- Closes two spring pockets in the housing of a robot's lift and takes the springs' force. It also carries their two adjusters.
- Datum: the point on the housing's flat face midway between the pockets; x runs up the face.
- Pockets: 26 mm bores at x = ±21 mm.
- Each holds a 12 mm spring pushing outward with 217 N, and on its axis an M5 set screw that must be adjustable and lockable from outside. Spring and screw together push with up to 290 N.
- Housing threads: four M5 at x = ±28, y = ±19 mm.
- The face ends 38 mm below the datum, 43 mm above it and 26 mm to the nearer side.
- The next piece stands 8 mm in front of the face.
- Greasy, indoors. Make 400 a year.

A flat steel plate does the whole job, laser cut from 4 mm S235, with two holes tapped afterwards.

Thickness follows from bending and thread. Spring and adjuster push midway between two screws 38 mm apart: 290 × 38 / 4 = 2.8 N·m. On a strip about 25 mm wide, less the 5 mm hole, that gives roughly 52 MPa. Four millimetres also gives the M5 adjusters five turns of thread, and a lock nut outside holds them. The plate leaves 4 mm to the piece in front.

The outline is 72 × 50 mm with 5 mm corners. It stays inside the housing's face, with 1 mm to spare at the nearer side and 2 mm at the bottom, and covers both 26 mm pockets. The four clearance holes are 5.5 mm. The adjusters' threads lie on the pocket axes, so each screw passes through the middle of its spring.

CAD program (OpenSCAD, mm):

```openscad
// Yoke cover.

$fn = 96;

YOKE_SPAN = 42;
YOKE_COVER = [72, 50, 4];
YOKE_SCREWS = [56, 38];
CLEAR = 5.5; // M5
YOKES = [for (side = [-1, 1]) [side * YOKE_SPAN / 2, 0]];

function grid(w, h) = [for (p = [[1, 1], [-1, 1], [-1, -1], [1, -1]]) [p.x * w / 2, p.y * h / 2]];

module holes(places, d) {
    for (p = places)
        translate(p)
            circle(d = d);
}

module rounded_rectangle(w, h, r) {
    offset(r = r)
        square([w - 2 * r, h - 2 * r], center = true);
}

module yoke_cover() {
    linear_extrude(height = YOKE_COVER.z)
        difference() {
            rounded_rectangle(YOKE_COVER.x, YOKE_COVER.y, 5);
            holes(grid(YOKE_SCREWS.x, YOKE_SCREWS.y), CLEAR);
            holes(YOKES, 5);
        }
}

yoke_cover();
```
